Each drive wheel of a restaurant robot runs on its own axle beside a suspension arm. This part carries the axle's bearings. Distances run outward from the arm's face, along the wheel's axis.

- Arm: 32 mm bore; four M5 screws on a 70 mm circle pass through it into the gearmotor.
- Bearings: two sealed 6002 (15 x 32 x 9), with a 13 mm axle collar between them. The outer one ends at 44 mm, under a cap with three 3.4 mm holes on a 39 mm circle.
- A 25 mm coupling turns on the axis, from -22 to 10.8 mm.
- Wheel centre at 68 mm; up to 650 N upward.
- A bumper, 25 mm across and centred at 28 mm, has its face 30 mm above the axis. It must stop this part after a rise of 7 mm.
- Floor 50 mm below the axis; dust and wet mopping.
- 200 a year.

Everything here is round about one axis, so I turn it from 6061-T6 bar. The two bearings share one 32 mm seat, bored in a single pass so that they line up. The outer bearing sees 650 x 50.5/22 = 1.5 kN, which a 6002 bears standing.

The seat's shoulder lies at 12.9 mm. The bearings and collar take 31 mm, which leaves 0.1 mm of end float under the cap. Below the shoulder a 28 mm bore clears the coupling by 1.5 mm all round and still leaves a 2 mm step for the outer ring.

The barrel is 46 mm across: its top then lies 7 mm under the bumper. Its 7 mm wall leaves 2 mm of metal on both sides of the cap's M3 threads. An 82 mm flange, 6 mm thick, gives the M5 heads a full seat and stays 9 mm off the floor. A 3 mm spigot, 0.02 mm under the arm's bore, centres the housing.

The part in CadQuery (millimetres):

```python
"""Bearing housing."""

import math
import cadquery as cq

PITCH = {3: 0.5, 4: 0.7, 5: 0.8, 6: 1, 8: 1.25}
CLEAR = {3: 3.4, 4: 4.5, 5: 5.5, 6: 6.6, 8: 9}
LEAD_IN = 0.5


def circle_of(d, count, start=0):
    return [(d / 2 * math.cos(a), d / 2 * math.sin(a)) for a in (math.radians(start + 360 * k / count) for k in range(count))]


SPIGOT_D = 32
SPIGOT_L = 3
MOTOR_HOLES = circle_of(70, 4, 45)
FLANGE_D = 82
FLANGE_T = 6
BARREL_D = 46
HOUSING_L = 44
HOUSING_BORE = 28
BEARING_D = 32
BEARING_W = 9
COLLAR_L = 13
SEAT_L, END_FLOAT = 2 * BEARING_W + COLLAR_L, 0.1
CAP_HOLES = circle_of(39, 3, 90)
CAP_THREAD = 6
SLIP = 0.02


def turned(outline):
    """A turned piece, from the radii and heights of its half section."""
    return cq.Workplane("XZ").polyline(outline).close().revolve(360, (0, 0), (0, 1))


def tapped(body, z, points, d, depth):
    """Blind threads below a height, with the tap drill three pitches deeper."""
    return (
        body.copyWorkplane(cq.Workplane("XY", origin=(0, 0, z)))
        .pushPoints(points)
        .cboreHole(round(d - PITCH[d], 1), d, depth, depth + 3 * PITCH[d])
    )


spigot, flange, barrel, seat, bore, c = (SPIGOT_D - SLIP) / 2, FLANGE_D / 2, BARREL_D / 2, BEARING_D / 2, HOUSING_BORE / 2, LEAD_IN
shoulder = HOUSING_L - SEAT_L - END_FLOAT
housing = turned([(bore, -SPIGOT_L), (spigot - c, -SPIGOT_L), (spigot, c - SPIGOT_L), (spigot, 0), (flange - c, 0), (flange, c), (flange, FLANGE_T - c), (flange - c, FLANGE_T),
                  (barrel, FLANGE_T), (barrel, HOUSING_L - c), (barrel - c, HOUSING_L), (seat + c, HOUSING_L), (seat, HOUSING_L - c), (seat, shoulder), (bore, shoulder)])
housing = (
    housing.copyWorkplane(cq.Workplane("XY", origin=(0, 0, FLANGE_T)))
    .pushPoints(MOTOR_HOLES)
    .hole(CLEAR[5])
)
housing = tapped(housing, HOUSING_L, CAP_HOLES, 3, CAP_THREAD)

result = housing
```
